Between the shoulder and the elbow of a robot arm runs one straight member with a collar at each end.
- Collars: each has a Ø84 bore, 22 deep, to a flat floor; inside that its bore is Ø78. The two floors face each other, 257 apart. Outer lips are Ø89, and the member should be no wider.
- A Ø4 dowel comes in radially through each collar, 5 from its floor, both on the same side. They set the two joints' axes parallel.
- Load: 116 N m held level, 207 N m at peak, in bending or in twist. The arm goes on for about 480 beyond the elbow, so the far end should sag by well under 1 mm.
- Four wires run inside; dust outside.
- 2,000 a year, and light.

A round tube carries bending and twist equally well and leaves room for the wires. I start from drawn 6061-T6 and turn it to Ø86 with a bore of 78.

Sag decides the wall. With 4 mm, 116 N m tilts the elbow by at most 0.0005 rad, or 0.24 mm at 480 mm. The elbow's axis, 75.5 mm past the tube's end, itself drops by 0.1 mm, so the far end sags by about 0.34 mm. Strength is no issue: at the thinner ends 207 N m gives 14 MPa. The tube weighs about 0.68 kg.

Both ends are turned to Ø83.9 over 22.2 mm, which leaves a 0.05 mm glue line in each collar. The extra 0.2 mm makes the tube stop on the collars' floors, not on its shoulders, so its 257 mm sets the distance. In twist, 207 N m loads the glue with only 0.85 MPa.

The two Ø4 holes are reamed in one jig, because any angle between them would skew the joints. Powder coating finishes the outside between the turned ends. These, their end faces and the two holes are masked, because a coat of 0.06 mm or more would fill the 0.05 mm glue line.

The part in CadQuery (millimetres):

```python
"""Upper arm tube."""

import cadquery as cq

UPPER_ARM = 408
SHOULDER_OFFSET = 140.5  # base axis to upper arm
BOND = 0.05  # glue line
OUT = 71  # centre to the rim of the neighbour's port
PORT = SHOULDER_OFFSET - OUT  # centre to the rim of its own port
UPPER_R = 43
COLLAR = 28
UPPER_BORE, UPPER_SPIGOT, LAP = 39, 42, 22
TUBE_PIN = 4  # a dowel through each bonded lap sets the joints' axes parallel and locks the lap
UPPER_PIN = 5  # from each end
UPPER_LENGTH = UPPER_ARM - 2 * (PORT + COLLAR - LAP)

body = (
    cq.Workplane("XY")
    .workplane(offset=LAP + 0.2)
    .circle(UPPER_R)
    .extrude(UPPER_LENGTH - 2 * (LAP + 0.2))
)
bore = cq.Workplane("XY").circle(UPPER_BORE).extrude(UPPER_LENGTH)
pin_holes = (
    cq.Workplane("YZ")
    .workplane(offset=UPPER_BORE - 1)
    .pushPoints([(0, UPPER_PIN), (0, UPPER_LENGTH - UPPER_PIN)])
    .circle(TUBE_PIN / 2)
    .extrude(UPPER_SPIGOT - UPPER_BORE + 1)
)

result = (
    cq.Workplane("XY")
    .circle(UPPER_SPIGOT - BOND)
    .extrude(UPPER_LENGTH)
    .faces("<Z or >Z")
    .chamfer(0.6)
    .union(body)
    .cut(bore)
    .cut(pin_holes)
)
```
